Four arms carry the rotors of a camera drone, and one part must serve all four places, so that crews stock a single spare. Datum: frame centre, x along the arm, y across it.

- Plates above and below, 10 mm apart, clamp the arm out to x = 85 with M4 screws at x = 43.5 and 78. Another M4 screw stands at the origin.
- The neighbouring arms lie at 80° on the -y side and 100° on the +y side. They should key each other.
- Motor axis at x = 210. A plate on each face is held by M3 screws at (±20.5, ±8.5) from that axis. Heads of motor screws, 5.5 mm across and 3 mm high, enter from both faces on a 19 mm circle, four to a face at 45° to the x axis; shafts need 6.5 mm.
- An M3 screw head sits at (21.5, 1.9), and an M4 screw end at (38.8, 6.9).
- Lift at the motor axis: 50 N.
- Outdoor use; 800 a year.

Bending decides the section. At the outer clamp screw the moment is 50 N × 132 mm = 6.6 N m. The arm is 15.2 mm wide there, or 11 mm beside the hole. At 10 mm thick the stress is 36 MPa, which even phenolic laminate bears. But at about 7 GPa a phenolic arm bends about 4 mm at the tip, and that is too soft. At 50 N / 4 mm = 12.5 N/mm, with some 0.25 kg of motors, propellers and plates on its end, such an arm swings at about 35 Hz. The flight controller works in that band, and the two can shake each other. So the arm is cut from carbon fibre epoxy of the same 10 mm, woven, with its fibres along and across the arm. At some 50 GPa that bends 0.6 mm and swings at about 90 Hz. Cut askew to the fibres it would be much softer. Carbon also conducts, so the motor leads are sleeved where they touch the arm.

The arm is routed, with the carbon dust drawn off at the cutter, as it harms lungs and shorts electrics. It narrows from 17 mm at the root to 13 mm near the motor, as the moment falls.

The root is mitred to the two angles of its neighbours, with under 0.1 mm between arms, and cut flat 2.55 mm from the centre to pass the middle screw. All holes go through and both faces are alike, so the arm turned over fits the opposite hand.

6 mm holes house the motor and board screw heads, and a 6 mm notch clears the M4 screw. The tip has a window between its outer screws.

The model, in CadQuery:

```python
"""Arm. Both left and right: two of the four lie turned over."""

import math
import cadquery as cq

EDGE = 0.4  # chamfer round both faces
END_BREAK = 0.3  # chamfer at the mouths of the M4 holes
M3_CLEAR = 3.2
M4_CLEAR = 4.2
ARM_T = 10  # woven carbon fibre epoxy sheet, fibres along x and y
ARM_ANGLE = 40  # half the angle to the nearer neighbour
MOTOR_R, OUTER_BOLT_R, INNER_BOLT_R = 210, 78, 43.5
ROOT_HALF, NECK_HALF, NECK_R, NECK_BLEND = 8.5, 6.4, 171, 40
ROOT_FLAT, ROOT_GAP, ROOT_CORNER = 2.5, 0.05, 1  # the mitred roots butt round the centre screw and key each other
HEAD_ROOM = 6  # holes in the arm for the heads of motor and board screws, and a notch round the end of the M4 screw
MOTOR_PCD, SHAFT_HOLE = 19, 6.5  # seat of a 28 mm outrunner, 4 x M3
POD_SCREW_X, POD_SCREW_Y = 20.5, 8.5
POD_TIP = [(0, 10.2, 130), (22.6, 13.3, 4.5), (30.2, 0, 4)]
POD_SHOULDER = (-21.8, 13.2, 4.5)
POD_WINDOW = [(15.8, 0, 1.6), (25.4, 4.1, 1.6)]
STACK = 30.5  # 30.5 mm M3 board pattern; its screws drop in through top plate and arms
ACCESSORY_X, ACCESSORY_Y = 50.5, 60.5
CORNERS = ((1, 1), (-1, 1), (-1, -1), (1, -1))  # signs of x and y


def polar(r, angle, across=0):
    a = math.radians(angle)
    return r * math.cos(a) - across * math.sin(a), r * math.sin(a) + across * math.cos(a)


def four(x, y):
    return [(sx * x, sy * y) for sx, sy in CORNERS]


def both_y(half):
    """The corners of one half, and their mirror image across the x axis."""
    return half + [(x, -y, r) for x, y, r in reversed(half) if y]


def outline(corners):
    """A polygon of (x, y, radius) corners, each rounded to its radius."""
    points = [(x, y) for x, y, r in reversed(corners)]
    shape = cq.Sketch().polygon(points + points[:1])
    for x, y, r in corners:
        shape = shape.vertices(cq.selectors.NearestToPointSelector((x, y, 0))).fillet(r).reset()
    return shape


def on_pod(corners):
    """Corners given from the motor's centre, placed on the arm."""
    return [(MOTOR_R + x, y, r) for x, y, r in corners]


def lead_in(d):
    """The diameter of the chamfer at a hole's mouth."""
    return d + 2 * END_BREAK


ROOT_BOLTS = [(INNER_BOLT_R, 0), (OUTER_BOLT_R, 0)]
ARM_STACK_HOLE = polar(STACK / math.sqrt(2), 45 - ARM_ANGLE)
ARM_NOTCH = polar(ACCESSORY_X / 2, -ARM_ANGLE, ACCESSORY_Y / 2)
POD_SCREWS = four(POD_SCREW_X, POD_SCREW_Y)
MOTOR_HOLES = four(*polar(MOTOR_PCD / 2, 45))


def arm_sketch():
    side_root = (ROOT_GAP + ROOT_HALF / math.tan(math.radians(ARM_ANGLE)), -ROOT_HALF, ROOT_CORNER)
    end_root = (ROOT_GAP + ROOT_HALF * math.tan(math.radians(ARM_ANGLE)), ROOT_HALF, ROOT_CORNER)
    side_flat = (ROOT_GAP + ROOT_FLAT, -ROOT_FLAT * math.tan(math.radians(ARM_ANGLE)), ROOT_CORNER)
    end_flat = (ROOT_GAP + ROOT_FLAT, ROOT_FLAT / math.tan(math.radians(ARM_ANGLE)), ROOT_CORNER)
    tip = [(NECK_R, NECK_HALF, NECK_BLEND)] + on_pod([POD_SHOULDER] + POD_TIP)
    x, y = ARM_NOTCH
    # the sharp corners where the notch breaks the arm's side
    notch_mouth = cq.selectors.BoxSelector((x - HEAD_ROOM, y + EDGE, -1), (x + HEAD_ROOM, ROOT_HALF, 1))
    return (
        outline([side_root, side_flat, end_flat, end_root] + both_y(tip))
        .push([(x, y + HEAD_ROOM / 2)])
        .slot(HEAD_ROOM, HEAD_ROOM, angle=90, mode="s")
        .reset()
        .vertices(notch_mouth)
        .fillet(ROOT_CORNER)
        .reset()
    )


window = cq.Workplane("XY").placeSketch(outline(on_pod(both_y(POD_WINDOW)))).extrude(ARM_T / 2, both=True)

arm = (
    cq.Workplane("XY")
    .placeSketch(arm_sketch())
    .extrude(ARM_T / 2, both=True)
    .cut(window)
    .faces("|Z")
    .edges()
    .chamfer(EDGE)
)

for side in (">Z", "<Z"):
    arm = (
        arm.faces(side)
        .workplane(origin=(0, 0, 0))
        .pushPoints(ROOT_BOLTS)
        .cskHole(M4_CLEAR, lead_in(M4_CLEAR), 90)
    )

arm = arm.faces(">Z").workplane(origin=(0, 0, 0)).pushPoints([ARM_STACK_HOLE]).hole(HEAD_ROOM)

arm = (
    arm.faces(">Z")
    .workplane(origin=(MOTOR_R, 0, 0))
    .pushPoints([(0, 0)])
    .hole(SHAFT_HOLE)
    .pushPoints(MOTOR_HOLES)
    .hole(HEAD_ROOM)
    .pushPoints(POD_SCREWS)
    .hole(M3_CLEAR)
)

result = arm
```
